Each joint of a walking robot is a servo that swings ±90° in a fork. Design the fork; 36,000 a year. Datum: the shaft axis is z, with z = 0 at the servo unit's underside; mm.
- Drive: a knurled brass insert, 7.6 diameter with a 6.9 waist, from z = 41.3 to 45.8, takes the servo's spline. An M3 screw with a 5.6 head enters from above.
- The fork must sink 2.9 along z onto the spline without being forced open.
- Second bearing: a 7.0 pin on the axis, from z = −6 to 0, fitted last.
- Swinging parts: case corners reach 13.7 from the axis, and the lead 15.2 between z = 9.6 and 13.4.
- Mounting: a face at x = −20.25 with a T-slot along z. Neck 11.4, head 15.2, depth 4.8, lips 1.9; a ridge 0.5 high at z = 23 for a catch. 10 below the ridge the slot ends or its head widens to 17.2; that edge is the stop. Fitted and removed by hand.
- Torque: 1.5 N m at stall.

Stall torque enters at the top arm and leaves through the rail, so it twists the web between them. With a web of 4.3 × 20 mm the shear stress is 1,500 / (0.29 × 20 × 4.3²) = 14 MPa, which ABS bears; 3 mm would double it. Below z = 14.5 the web thins to 3 mm, and the lead passes with 1.8 mm to spare.

The arms are 3 mm thick. The lower one starts 3 mm under the servo unit, just enough for the fork to be lifted over the spline and sunk by 2.9 mm. Its 7.3 mm hole then runs on the pin. The upper arm has a 10.5 mm hub moulded round the insert, whose waist locks it lengthwise, and a well for the screw.

The rail is part of the moulding. Two hooked prongs carry the load, and a spring tongue between them clicks over the ridge. A heel forms the stop, and eight crush ribs remove the play. Each arm also has a 6 × 11 mm window.

The part in CadQuery (millimetres):

```python
"""U-bracket."""

import math
import cadquery as cq

DRAFT, FIT_DRAFT = 1, 0.6
SLOT_NECK, SLOT_HEAD, SLOT_HEEL, SLOT_LIP, SLOT_DEPTH, SLOT_EDGE = 11.4, 15.2, 17.2, 1.9, 4.8, 0.5
SLIDE_PLAY, SIDE_PLAY = 0.25, 0.2  # between the two pieces' faces and again behind the rail; at each side
RIDGE_HIGH = 0.5
RIDGE_TOP = 0.4
RIDGE_FLANK = 50
RAIL_NECK, RAIL_HEAD, HEEL_WIDE = (wide - 2 * SIDE_PLAY for wide in (SLOT_NECK, SLOT_HEAD, SLOT_HEEL))
RAIL_CHANNEL, RAIL_BACK = 5.6, SLOT_DEPTH - SLIDE_PLAY
RAIL_TAIL, RAIL_STOP, RAIL_LEAD, RAIL_CHAMFER = 16, 10, 3.8, 0.5
RIB_CRUSH, RIB_LONG, RIB_RAMP, RIB_DEPTH = 0.1, 1.5, 0.8, 3.2
TONGUE_WIDE, TONGUE_THICK, TONGUE_ROOT, TONGUE_PRELOAD = (3.6, 2), (2.9, 1.8), 12, 0.25  # at its root and tip
TONGUE_BACK, BARB_TOP = SLOT_DEPTH - RIDGE_HIGH - 0.1, SLOT_DEPTH + TONGUE_PRELOAD
BRACKET_WEB, BRACKET_TIP, BRACKET_WIDE, BRACKET_WALL, BRACKET_BEND = -20, 8.5, 20, 3, 4.5
BRACKET_BACK, BRACKET_STEP = 4.3, (14.5, 18.5)
BRACKET_EDGE = 0.6
BRACKET_LOW, BRACKET_HIGH, BRACKET_RAIL_Z = -6, 46.6, 23
WINDOW, WINDOW_X = (6, 11, 1), -10
HUB_D, HUB_LOW, HUB_HIGH, HORN_SEAT, HORN_BORE, PIVOT_HOLE = 10.5, 41.3, 47.8, 45.8, 6.2, 7.3
INSERT_D, INSERT_WAIST, INSERT_GROOVE = 7.6, 6.9, (43.2, 44)


def lean(height, draft=DRAFT):
    return abs(height) * math.tan(math.radians(draft))


def polygon(points, z):
    """A closed outline at the height z."""
    return cq.Wire.makePolygon([cq.Vector(x, y, z) for x, y in points], close=True)


def both_sides(half):
    """An outline that is symmetric in its first coordinate."""
    return [*half, *((-u, v) for u, v in reversed(half))]


def pegs(d, z0, z1):
    """A boss or hole of diameter d from z0 to z1."""
    return cq.Workplane("XY", origin=(0, 0, z0)).circle(d / 2).extrude(z1 - z0)


def flank(x):
    """How far the flank of the slot's ridge lies from its middle, at the depth x."""
    return RIDGE_TOP / 2 + (x - SLOT_DEPTH + RIDGE_HIGH) / math.tan(math.radians(RIDGE_FLANK))


def rail_draft(z):
    return lean(max(z + RAIL_STOP, 0), FIT_DRAFT)


def rail(tail=RAIL_TAIL, lead=RAIL_LEAD, heel=HEEL_WIDE):
    """The male slide as it lies in a slot, on a face at x = SLIDE_PLAY: two hooked prongs on a common heel, and between them a tapered spring tongue.
    The tongue is drawn free: the slot's floor bends it 0.25, and the ridge at z = 0 another 0.5."""
    def prong(z, side, head=RAIL_HEAD, nose=0):
        k, under, back = rail_draft(z), SLOT_LIP + nose / 2, RAIL_BACK - nose / 2
        inner, tip, neck = RAIL_CHANNEL / 2 + k, head / 2 - k - nose, (RAIL_NECK - nose) / 2 - k
        wing = [(-under, neck), (-under, tip - 0.2), (-under - 0.2, tip), (lean(tip - inner, FIT_DRAFT) - back, tip), (-back, inner)]
        return polygon([(x, side * y) for x, y in ((host, inner), (host, neck + SLOT_EDGE + host), (-SLOT_EDGE, neck), *wing)], z)

    def ribs(z, side, sunk):
        """Across the saw teeth on a prong's back and on its wing's tip."""
        x, y, inner, high = sunk - SLOT_DEPTH - RIB_CRUSH, SLOT_HEAD / 2 + RIB_CRUSH - sunk, RAIL_CHANNEL / 2 + rail_draft(z), 0.7
        teeth = [(x, inner), (x + high, inner), (x + high, inner + high)], [(-RIB_DEPTH, y), (-RIB_DEPTH, y - high), (-RIB_DEPTH - high, y - high)]
        return [polygon([(u, side * v) for u, v in tooth], z) for tooth in teeth]

    (root, tip), crest, ramp, host = (thick - TONGUE_BACK for thick in TONGUE_THICK), flank(SLOT_DEPTH), RAIL_LEAD - RAIL_CHAMFER, SLIDE_PLAY + 0.3
    tongue = [(root + 0.5, -TONGUE_ROOT), (root, 0.8 - TONGUE_ROOT), (tip, ramp), (tip - 0.1, lead), (0.2 - TONGUE_BACK, lead), (-TONGUE_BACK, ramp),
              (-BARB_TOP, crest + 0.4), (-BARB_TOP, crest), (-TONGUE_BACK, crest - flank(BARB_TOP) + flank(TONGUE_BACK)), (-TONGUE_BACK, -TONGUE_ROOT)]
    widths = [(TONGUE_WIDE[0] / 2, -TONGUE_ROOT), (TONGUE_WIDE[1] / 2, ramp), (TONGUE_WIDE[1] / 2 - lean(lead - ramp), lead)]
    male = (
        cq.Workplane("XY", origin=((host - TONGUE_BACK) / 2, 0, -tail))
        .box(TONGUE_BACK + host, RAIL_CHANNEL, tail - TONGUE_ROOT, centered=(True, True, False))
    )
    for side in (-1, 1):
        prongs = [prong(-RAIL_STOP, side), prong(lead - RAIL_CHAMFER, side), prong(lead, side, nose=RAIL_CHAMFER)]
        male = male.union(cq.Solid.makeLoft(prongs, True))
        male = male.union(cq.Solid.makeLoft([prong(z, side, heel) for z in (-tail, -RAIL_STOP)], True))
        for z in (1.5 - RAIL_STOP, lead - RAIL_CHAMFER - RIB_RAMP - RIB_LONG - 0.1):
            steps = ((-RIB_RAMP, 0.6), (0, 0), (RIB_LONG, 0), (RIB_LONG + RIB_RAMP, 0.6))
            for sections in zip(*(ribs(z + along, side, sunk) for along, sunk in steps)):
                male = male.union(cq.Solid.makeLoft(list(sections), True))
    spring = (
        cq.Workplane("XZ").polyline(tongue).close().extrude(RAIL_CHANNEL, both=True)
        .intersect(cq.Workplane("YZ").polyline(both_sides(widths)).close().extrude(2 * SLOT_DEPTH, both=True))
    )
    k = lean(HEEL_WIDE)
    ends = (
        cq.Workplane("YZ")
        .polyline([(0, -tail), (HEEL_WIDE, k - tail), (HEEL_WIDE, lead - k), (0, lead), (-HEEL_WIDE, lead - k), (-HEEL_WIDE, k - tail)])
        .close()
        .extrude(2 * SLOT_DEPTH, both=True)
    )
    return male.union(spring).intersect(ends)


BRACKET_RAIL = (BRACKET_WEB - SLIDE_PLAY, 0, BRACKET_RAIL_Z)


def profile(y, edge=0):
    k, reach = lean(y, FIT_DRAFT) + edge, BRACKET_TIP + 1
    web, low, high = BRACKET_WEB + k, BRACKET_LOW + k, BRACKET_HIGH - k
    thin, thick, floor, roof = BRACKET_WEB + BRACKET_WALL - k, BRACKET_WEB + BRACKET_BACK - k, BRACKET_LOW + BRACKET_WALL - k, BRACKET_HIGH - BRACKET_WALL + k
    outer, inner = BRACKET_BEND - k, BRACKET_BEND - BRACKET_WALL + k
    return (
        cq.Workplane("XZ", origin=(0, y, 0))
        .moveTo(reach, low)
        .lineTo(reach, floor)
        .lineTo(thin + inner, floor)
        .tangentArcPoint((-inner, inner))
        .lineTo(thin, BRACKET_STEP[0])
        .lineTo(thick, BRACKET_STEP[1])
        .lineTo(thick, roof - inner)
        .tangentArcPoint((inner, inner))
        .lineTo(reach, roof)
        .lineTo(reach, high)
        .lineTo(web + outer, high)
        .tangentArcPoint((-outer, -outer))
        .lineTo(web, low + outer)
        .tangentArcPoint((outer, -outer))
        .close()
        .val()
    )


half, tip = BRACKET_WIDE / 2, BRACKET_TIP - lean(BRACKET_WIDE / 2)
places = ((-half, BRACKET_EDGE), (BRACKET_EDGE - half,), (0,), (half - BRACKET_EDGE,), (half, BRACKET_EDGE))
plan = (
    cq.Workplane("XY", origin=(0, 0, BRACKET_LOW - 1))
    .polyline([(BRACKET_WEB - 1, -half - 0.1), (tip, -half - 0.1), (BRACKET_TIP, 0), (tip, half + 0.1), (BRACKET_WEB - 1, half + 0.1)])
    .close()
    .extrude(BRACKET_HIGH - BRACKET_LOW + 2)
    .edges("|Z").edges(">>X[-2]").fillet(3)
)
bracket = cq.Workplane(obj=cq.Solid.makeLoft([profile(*place) for place in places], True)).intersect(plan)

# Driven arm: the hub, moulded round the spline insert, and the well of the horn screw
bracket = (
    bracket.union(pegs(HUB_D, HUB_LOW, HUB_HIGH).faces(">Z").edges().chamfer(0.7))
    .cut(pegs(INSERT_WAIST, HUB_LOW, HORN_SEAT))
    .cut(pegs(INSERT_D, HUB_LOW, INSERT_GROOVE[0]))
    .cut(pegs(INSERT_D, INSERT_GROOVE[1], HORN_SEAT))
    .cut(pegs(HORN_BORE, HUB_HIGH, HORN_SEAT))
)

# Free arm: plain bearing on the pivot pin
bracket = (
    bracket.cut(pegs(PIVOT_HOLE, BRACKET_LOW, BRACKET_LOW + BRACKET_WALL + 1))
    .cut(cq.Solid.makeCone(PIVOT_HOLE / 2 + 0.4, PIVOT_HOLE / 2 - 0.1, 0.5, cq.Vector(0, 0, BRACKET_LOW)))
)

wide, deep, corner = WINDOW
for face, way in ((BRACKET_LOW, 1), (BRACKET_HIGH, -1)):
    bracket = bracket.cut(
        cq.Workplane("XY", origin=(WINDOW_X, 0, face))
        .rect(wide, deep)
        .extrude(way * (BRACKET_WALL + 1))
        .edges("|Z").fillet(corner)
    )

result = bracket.union(rail().translate(BRACKET_RAIL))
```
